- Leads gas from the foot of a glass dripping funnel to the space above its liquid, so that both ends have the same pressure.
- Datum: the funnel's axis, and the wide end of its bottom cone.
- Upper stub: ends 36.5 mm from the axis at 300 mm height, pointing level outward.
- Lower stub: ends 22 mm from the axis at 33.3 mm height, pointing outward and 32° up.
- Both stubs are borosilicate glass, 8 mm outside and 5.4 mm bore, and the joints must be gas-tight for good.
- Between them the funnel's body has a radius of 34 mm. Other glassware is drawn past at 60 mm from the axis.
- Gas flow up to 12 mL/s; solvent vapour condenses inside and must run back down.
- Vacuum and 100 mbar; 0 to 110 °C.

A permanent, gas-tight joint to glass means fusing, so the tube is the same borosilicate 3.3 as the stubs, with the same expansion. It also takes their section, 8 mm with a 1.3 mm wall. At 12 mL/s the gas moves at 12,000/22.9 = 520 mm/s, too slow to cost any useful pressure.

The path is one flat curve with two bends. From the lower stub it keeps rising at 32°, turns upright at 49 mm from the axis, and turns level into the upper stub. No part of it dips, so condensate drains back. The upright run clears the funnel's body by 45 − 34 = 11 mm, and its outer face at 53 mm stays inside the 60 mm limit.

Both bends are made in the flame with a 12 mm centre-line radius, 1.5 times the tube's diameter, so that the bore stays open. The ends are trimmed to the stubs, and after fusing the arm is annealed together with the funnel.

The part in build123d (millimetres):

```python
"""Equalizing arm."""

from math import cos, radians, sin, tan
from build123d import *

ARM_D, ARM_WALL, ARM_X, ARM_SLOPE, ARM_BEND = 8, 1.3, 49, 32, 12
ARM_TOP_Z, ARM_LOW_Z = 300, 19.5  # where its two ends aim at the funnel's axis
TOP_SEAM, LOW_SEAM = 36.5, 26  # from there to where it is fused on
ARM_CORNERS = [(LOW_SEAM * cos(radians(ARM_SLOPE)), ARM_LOW_Z + LOW_SEAM * sin(radians(ARM_SLOPE))),
               (ARM_X, ARM_LOW_Z + ARM_X * tan(radians(ARM_SLOPE))), (ARM_X, ARM_TOP_Z), (TOP_SEAM, ARM_TOP_Z)]

with BuildPart() as arm:
    with BuildLine(Plane.XZ) as path:
        FilletPolyline(*ARM_CORNERS, radius=ARM_BEND)
    with BuildSketch(Plane(path.line @ 0, z_dir=path.line % 0)):
        Circle(ARM_D / 2)
        Circle(ARM_D / 2 - ARM_WALL, mode=Mode.SUBTRACT)
    sweep()

result = arm.part
```
